The alternator draws its cooling air through six windows in its cast rear bracket, and the exciter and the diodes turn behind them. We need a screen over the windows. It must stop a 12.5 mm ball and leave at least half of the window area free.

It goes on the bracket's flat rear face. Radii are from the shaft's axis:

- The windows reach from 250 to 370 mm. Six spokes 64 mm wide part them, the first one level.
- Ribs and the bearing boss stand out within 228 mm.
- Six M8 threads, 16 mm deep, lie on a 778 mm circle, in line with the spokes.
- The heads of the bracket's own bolts begin at 422 mm.

Its loads are the air, three thin leads and a hand that leans on it. Damp, salty air passes through for days at a time. We build 100 a year.

Fingers must stay out and air must get in, so this is a flat ring full of narrow slots. It is laser cut from 2.28 mm S235, since curved slots then need no tool, and powder coated against the salt air.

The ring runs from 470 to 800 mm in diameter. That clears the bracket's ribs by 7 mm and its bolt heads by 22 mm. Ten rings of slots, 8 mm wide and 12 mm apart, cover the windows. An 8 mm slot stops the 12.5 mm ball with room to spare.

Only 4 mm of metal is left between two rings, so 18 spokes, each 20 mm wide, hold these thin bars and keep every slot under 108 mm long. Every third spoke lies over a spoke of the bracket, where it costs no air. About 0.104 of the windows' 0.187 m² stays open, or 56%.

Six 9 mm holes take the M8 screws.

The model, in build123d:

```python
"""Inlet screen. x runs along the shaft's axis, outward from the bracket, whose flat rear face lies at x = 1355; y is level and z points up."""

import math
from build123d import *

def bolt_circle(x, diameter, count, start=None):
    """Points round the x axis, astride the centre lines unless a start angle is given."""
    start = 180 / count if start is None else start
    return [Vector(x, diameter / 2, 0).rotate(Axis.X, start + 360 * k / count) for k in range(count)]


SKIN = 2.28  # thickness of the steel sheet
CLEAR = {4: 4.5, 5: 5.5, 6: 6.6, 8: 9, 10: 11, 12: 13.5, 16: 17.5, 20: 22}
X, Y, Z = Vector(1, 0, 0), Vector(0, 1, 0), Vector(0, 0, 1)
WAY = {"X": X, "Y": Y, "Z": Z}
CUT = Mode.SUBTRACT
GUARD_SLOT = (98, 8)
BARREL_X = (340, 1330)
BRACKET_T = 25
WINDOWS = 6
INLET_SCREEN = (470, 800)
INLET_RINGS = range(256, 370, 12)
INLET_SCREWS = bolt_circle(BARREL_X[1] + BRACKET_T, 778, 6, 0)


def pierced(blank, slots):
    """The face of a blank with a field of slots in it."""
    return Face(blank.outer_wire(), [*blank.inner_wires(), *slots.wires()])


def prism(sketch, axis, start, end, mode=Mode.ADD, at=Location()):
    """A sketch extruded along an axis, from start to end."""
    plane = {"X": Plane.YZ.offset(start), "Y": Plane.XZ.offset(-start), "Z": Plane.XY.offset(start)}[axis]
    add([at * Solid.extrude(plane * face, WAY[axis] * (end - start)) for face in sketch.faces()], mode=mode)


def arc_slots(radii, width, spokes, spoke_w, arc=360):
    """Rings of slots between straight spokes, the first of which lies on the u axis."""
    faces = []
    for r in radii:
        gap = math.degrees(math.asin((spoke_w + width) / 2 / r))
        with BuildSketch() as slot:
            SlotArc(Edge.make_circle(r, start_angle=gap, end_angle=arc / spokes - gap), width)
        faces += [Rot(0, 0, arc * k / spokes) * slot.face() for k in range(spokes)]
    return Sketch(faces)


xs = (BARREL_X[1] + BRACKET_T, BARREL_X[1] + BRACKET_T + SKIN)
with BuildSketch() as blank:
    Circle(INLET_SCREEN[1] / 2)
    Circle(INLET_SCREEN[0] / 2, mode=CUT)
    with Locations(*[(p.Y, p.Z) for p in INLET_SCREWS]):
        Circle(CLEAR[8] / 2, mode=CUT)
with BuildPart() as screen:
    prism(pierced(blank.face(), arc_slots(INLET_RINGS, GUARD_SLOT[1], 3 * WINDOWS, 20)), "X", *xs)

result = screen.part
```
